- Lets a gloved finger pull open the locking lever of a hose coupling, with up to 150 N.
- Hangs in a closed oval eye through the lever's tip. From the eye's centre, the opening measures 3.2 mm each way across the handle's depth and 2.3 mm each way along its length.
- The lever is 7 mm thick on the tip side of the eye's centre and 10 mm on the handle side, and the tip ends about 8 mm beyond the eye's centre. Across the handle's depth, the wall on either side of the eye is only 1.2 mm.
- Beside the eye there is a clear space of 6.8 mm diameter about its centre for the part to swing in.
- It must line up with any direction of pull, fold back along the handle, and go on without heat or tools that would harm the lever's plating.
- Rain, oil and knocks; 40,000 a year.

A closed eye and a plated lever rule out welding a ring shut in place. I use a key ring: a close-wound coil of stainless 301 spring wire that springs open over the eye's thin wall, winds in and closes again.

The wire is 2 mm and the mean diameter 33 mm, which leaves 31 mm inside for a gloved finger. The coil has nearly three turns. Three wires lie side by side over 275° of its round, and two over the other 85°. Put on with two wires in the eye, the ring can turn over in the 4.6 mm width and follows the pull. A third still passes if the coil creeps round, 6.0 mm in 6.4, but three together jam after tilting less than 30°, and the ring then neither follows the pull nor folds back. I therefore ask the lever's designer for a round eye of 6.4 mm, which leaves the 1.2 mm walls as thick as they are, and for a palm flange along the handle's back that ends 5 mm short of the eye's centre, so that three wires can turn over too. Beside the eye they sweep nearly 4 mm from its centre, and the flange's back is only 4.4 mm from it, so a wider notch would leave next to nothing of the flange there. Until the lever has both, the ring can jam. A shorter coil wouldn't spare the lever this: with two turns, the cut ends still take the room of three wires where they meet in the eye. With a gap between the ends wider than the lever, only two half-turns would carry the pull there, and 75 × 16.5 / 0.785 gives nearly 1,580 MPa, well over the 1,200 I count on.

As an estimate still to be tested, I let one closed turn take all 150 N: 150 × 16.5 / π = 788 N·mm, over 0.785 mm³, gives 1,000 MPa. Spring-temper wire yields above 1,200. After coiling, the cut ends are deburred for the glove's sake.

CAD program (CadQuery, mm):

```python
"""Pull ring."""

import math

import cadquery as cq

RING_D, WIRE_D, RING_PITCH, RING_WRAP = 33, 2, 2.02, 995  # mean diameter; wrap in degrees

coil = cq.Wire.makeHelix(RING_PITCH, RING_PITCH * RING_WRAP / 360, RING_D / 2)

# wire section, square to the start of the coil
section = cq.Plane((RING_D / 2, 0, 0), (1, 0, 0), (0, math.pi * RING_D, RING_PITCH))
ring = cq.Workplane(section).circle(WIRE_D / 2).sweep(coil, isFrenet=True)

result = ring
```
